Please design the disc that a spring-set holding brake grips between two flat steel faces.

Everything is centred on the shaft. The disc rides on a steel hub, a square 14.5 mm across the flats with 2 mm corner radii, and must slide freely along it. One face is a fixed plate. The other is an armature 2.7 mm thick, and beyond it stands a magnet, 5.35 mm from the plate. With the brake set, 0.15 mm must remain between armature and magnet. Both steel faces have 20 mm bores and are at least 59 mm across. Three posts pass the disc; their near sides are 22.75 mm from the axis.

The springs press with 101 N. The brake must hold 0.9 N m even when friction has dropped to 0.3. Play on the hub: 1.5 degrees in all at most. The brake runs dry, and holds rather than stops. Quantity: 6,000 a year.

The gap fixes the thickness: 5.35 − 2.7 − 0.15 = 2.5 mm. Any error goes straight into the air gap, so both rubbing faces are machined after moulding.

Torque wants the rubbing band as far out as it will go. The posts allow 45.5 mm, and I take 44.5. Only a band from 37.5 mm outward rubs; the web inside is 2 mm thick and stands 0.25 mm clear on each side. The mean radius is then 20.5 mm, and two faces hold 2 × 0.3 × 101 × 0.0205 = 1.24 N m at the low friction, 1.65 N m at 0.4. The pressure is only 101 / 451 = 0.22 MPa.

The whole disc is phenolic lining material, hot-pressed from a weighed charge, so there is no carrier to bond. The square is broached to 14.58 mm, which gives 0.9 degrees of play. Its 1.5 mm corner radii are tighter than the hub's, so the flats carry the load.

The part in CadQuery (millimetres):

```python
"""Friction disc."""

import cadquery as cq

DISC_T, DISC_D, DISC_WEB_T, DISC_WEB_D = 2.5, 44.5, 2, 37.5  # only the band outside the web rubs
HUB_AF = 14.5
HUB_CORNER = 2
HUB_PLAY = 0.08
DISC_CORNER = HUB_CORNER - 0.5

stock = 0

relief, web_r, square = (DISC_T - DISC_WEB_T) / 2, DISC_WEB_D / 2, HUB_AF + HUB_PLAY - 2 * stock

bore = (
    cq.Workplane("XY")
    .rect(square, square)
    .extrude(DISC_T)
    .edges("|Z")
    .fillet(DISC_CORNER)
)

moulding = (
    cq.Workplane("XZ")
    .polyline([
        (0, relief),
        (web_r - 1, relief),
        (web_r + 4 * stock, -stock),
        (DISC_D / 2, -stock),
        (DISC_D / 2, DISC_T / 2),
        (0, DISC_T / 2),
    ])
    .close()
    .revolve(360, (0, 0, 0), (0, 1, 0))
    .mirror("XY", (0, 0, DISC_T / 2), union=True)
    .cut(bore)
)

result = moulding
```
